- Closes the rear opening in the top of a survey drone's pod, over the tank and engine electronics, and continues the pod's curved surface.
- It lies in a recess 3.6 mm deep. The recess's mouth is 556 mm long, 223 mm wide in front and 99 mm behind, with bowed sides. Its walls slope inwards by 4.2 mm over the depth.
- A soft foam strip 3.2 mm thick lies on the recess's floor. It should be squeezed by about 30 %, and then pushes back with 0.06 N per mm.
- Ribs, stringers and a tongue will be bonded underneath; the tongue holds the front, and hooks on the stringers hold the sides.
- Two M4 thumb screws hold the rear, 30 mm either side of the middle and 535 mm behind the hatch's front edge.
- An antenna 27 mm across stands through it on the centre line, 400 mm behind that edge. A cup bonded underneath carries it, so that it comes off with the hatch.
- Rain, petrol splashes, sun to 50 °C. 60 a year.

The hatch has to match a surface that curves both ways, so it is vacuum-formed in ABS and trimmed on a router, then painted. One form is affordable at 60 a year.

Bare ABS does not stand the petrol splashes: it softens and cracks. The paint is therefore a petrol-proof two-part polyurethane over a primer for ABS. It covers both faces, the trimmed edge and the rims of the holes, and goes on after the parts underneath are bonded.

The formed wall is 1.4 mm thick. Forming stretches the sheet, but only a little, as the hatch rises just 16 mm or so from its edge to its crown. The sheet therefore starts at 1.5 mm, and the wall is measured along the edge of the first hatches. In a 3.6 mm recess that leaves 2.2 mm for the 3.2 mm foam, which is the 31 % squeeze wanted. Round the edge of about 1.4 m the foam pushes up with some 85 N. The bonded ribs and stringers carry that to the hooks and screws, so the shell itself can stay thin.

The outline is 549 mm long and tapers from 216 to 92 mm, 3.6 mm inside the recess's mouth. Its lower edge then clears the sloping wall by about 2 mm. Corners are rounded to 16 mm.

Three holes complete it: two of 4.5 mm for the thumb screws and one of 28.2 mm, which leaves 0.6 mm round the antenna for a bead of silicone.

The part in CadQuery (millimetres):

```python
"""Rear hatch.

The origin is the pod's nose. y runs aft along the pod's seam, and the hatch's front edge lies at y = 835; z is up, square to the seam.
"""

import math
import cadquery as cq

SIDES = (-1, 1)
RIM = 0.075  # half the bond line between two shells
SEAM = 0.6  # gap round the antenna
DRAFT = 2
POD_SKIN = 1.4
PLY = 3
POD_ROWS = [(-755, 0, 318, 318, 2, 2), (-740, 33, 290, 341, 2, 2.1), (-705, 65, 272, 364, 2.1, 2.3), (-640, 101, 261, 391, 2.3, 2.7),
            (-550, 130, 258, 421, 2.7, 3.1), (-400, 153, 258, 466, 3, 3.5), (-200, 163, 258, 517, 3.5, 3.5), (30, 160, 259, 554, 4.4, 3.5),
            (200, 156, 260, 557, 4.4, 3.5), (370, 146, 263, 536, 3.8, 3.5), (500, 120, 292, 520, 3, 3), (680, 68, 364, 499, 2.4, 2.5)]
POD_NOSE, POD_NOSE_Z = POD_ROWS[0][0], POD_ROWS[0][2]
POD_RISE = 4.5
POD = cq.Location((0, POD_NOSE, POD_NOSE_Z), (1, 0, 0), POD_RISE)
HATCH = [(108, 835), (98, 1120), (46, 1384)]
HATCH_R = 16
LATCH_X, LATCH_REACH = 30, 26
FRAME_Y = {"tail": 433, "firewall": 630}
ANTENNA_D = 27
ANTENNA_REACH = 32


def blend(rows, y):
    """The row at y, on curves that never overshoot the given rows and close in a round nose."""
    knots = [math.sqrt(r[0] - rows[0][0]) for r in rows]
    s = math.sqrt(max(y - rows[0][0], 0))
    k = min(sum(s >= v for v in knots), len(rows) - 1) - 1
    h, t, out = knots[k + 1] - knots[k], (s - knots[k]) / (knots[k + 1] - knots[k]), []
    for column in list(zip(*rows))[1:]:
        rates = [(b - a) / (q - p) for a, b, p, q in zip(column, column[1:], knots, knots[1:])]
        slopes = [rates[0], *(2 * p * q / (p + q) if p * q > 0 else 0 for p, q in zip(rates, rates[1:])), rates[-1]]
        out.append((1 + 2 * t) * (1 - t) ** 2 * column[k] + t * (1 - t) ** 2 * h * slopes[k] + t * t * (3 - 2 * t) * column[k + 1] + t * t * (t - 1) * h * slopes[k + 1])
    return out


def pod_seam(y):
    return POD_NOSE_Z + (y - POD_NOSE) * math.tan(math.radians(POD_RISE))


def hull_row(y, inset=0.0):
    """Half width, seam, top and upper fullness at y, measured inset inside the skin."""
    angles = [k * math.pi / 24 for k in range(-12, 13)] if inset else [0]
    near = [(blend(POD_ROWS, y + inset * math.sin(a)), inset * math.cos(a)) for a in angles]
    seam = pod_seam(y)
    half, top = min(r[0] - d for r, d in near), min(r[2] - d for r, d in near)
    # the inside is a little fuller than the outside, so that the wall is even round the shoulder
    n = blend(POD_ROWS, y)[3]
    fullness = 1 / (1 / n - inset * (1 - 2 ** (1 / n - 0.5)) / math.log(2) / max((half + top - seam) / 2, 10))
    return half, seam, top, fullness


def arch(row, y):
    """The upper half of a section, from +x over the top to -x."""
    half, seam, top, n = row
    high = top - seam
    lean, points = min(math.tan(math.radians(DRAFT)) * abs(high), half / 4), []
    for k in range(17):
        c, s = math.cos(k * math.pi / 16), abs(math.sin(k * math.pi / 16))
        r = (abs(c) ** n + s ** n) ** (-1 / n)
        points.append(cq.Vector((half - lean * r * s) * r * c, y, seam + high * r * s))
    tangents = [cq.Vector(-lean, 0, rise) * (math.pi / 16) for rise in (high, -high)]
    return cq.Edge.makeSpline(points, tangents=tangents, parameters=list(range(17)), scale=False)


def hull_point(x, y):
    """The point of the skin that lies over x, y."""
    edge, a, b = arch(hull_row(y), y), 0.0, 1.0
    for _ in range(30):
        middle = (a + b) / 2
        a, b = (middle, b) if edge.positionAt(middle).x > x else (a, middle)
    return edge.positionAt(a)


def hull_normal(x, y):
    at = hull_point(x, y)
    return (hull_point(x + 1, y) - at).cross(hull_point(x, y + 1) - at).normalized()


def hull(inset=0.0):
    """The upper half of the pod, solid. With an inset it is the room inside."""
    nose, count, wires = POD_NOSE + inset + 0.1, 90, []
    for k in range(count + 1):
        y = nose + (POD_ROWS[-1][0] - nose) * math.sin(math.pi / 2 * k / count) ** 2
        half, seam, top, fullness = hull_row(y, inset)
        edge = arch((half, seam + RIM, top, fullness), y)
        wires.append(cq.Wire.assembleEdges([edge, cq.Edge.makeLine(edge.endPoint(), edge.startPoint())]))
    return cq.Workplane(obj=cq.Solid.makeLoft(wires).moved(POD.inverse))


def antenna_hole():  # a bead of silicone seals it
    at = hull_point(0, FRAME_Y["tail"] + PLY + ANTENNA_REACH)
    x, y, _ = (POD.inverse * cq.Location(at)).toTuple()[0]
    return cq.Workplane("XY", origin=(x, y, 0)).circle(ANTENNA_D / 2 + SEAM).extrude(300)


def latch_hole(side, d=4.5, depth=7):
    """A hole square to the pod's deck, from 2 above the skin."""
    x, y = side * LATCH_X, FRAME_Y["firewall"] - LATCH_REACH
    normal = hull_normal(x, y)
    hole = cq.Solid.makeCylinder(d / 2, depth, hull_point(x, y) + normal * 2, normal * -1)
    return cq.Workplane(obj=hole.moved(POD.inverse))


(x0, y0), (x1, y1), (x2, y2) = HATCH

# the plan, raised from just above the seam
plan = (
    cq.Workplane("XY", origin=(0, 0, 20))
    .moveTo(-x0, y0)
    .lineTo(x0, y0)
    .threePointArc((x1, y1), (x2, y2))
    .lineTo(-x2, y2)
    .threePointArc((-x1, y1), (-x0, y0))
    .close()
    .extrude(280)
    .edges("|Z")
    .fillet(HATCH_R)
)

# ABS, with petrol-proof paint on both faces and all cut edges
lid = plan.intersect(hull()).cut(hull(POD_SKIN)).cut(antenna_hole())
for s in SIDES:
    lid = lid.cut(latch_hole(s))

result = lid
```
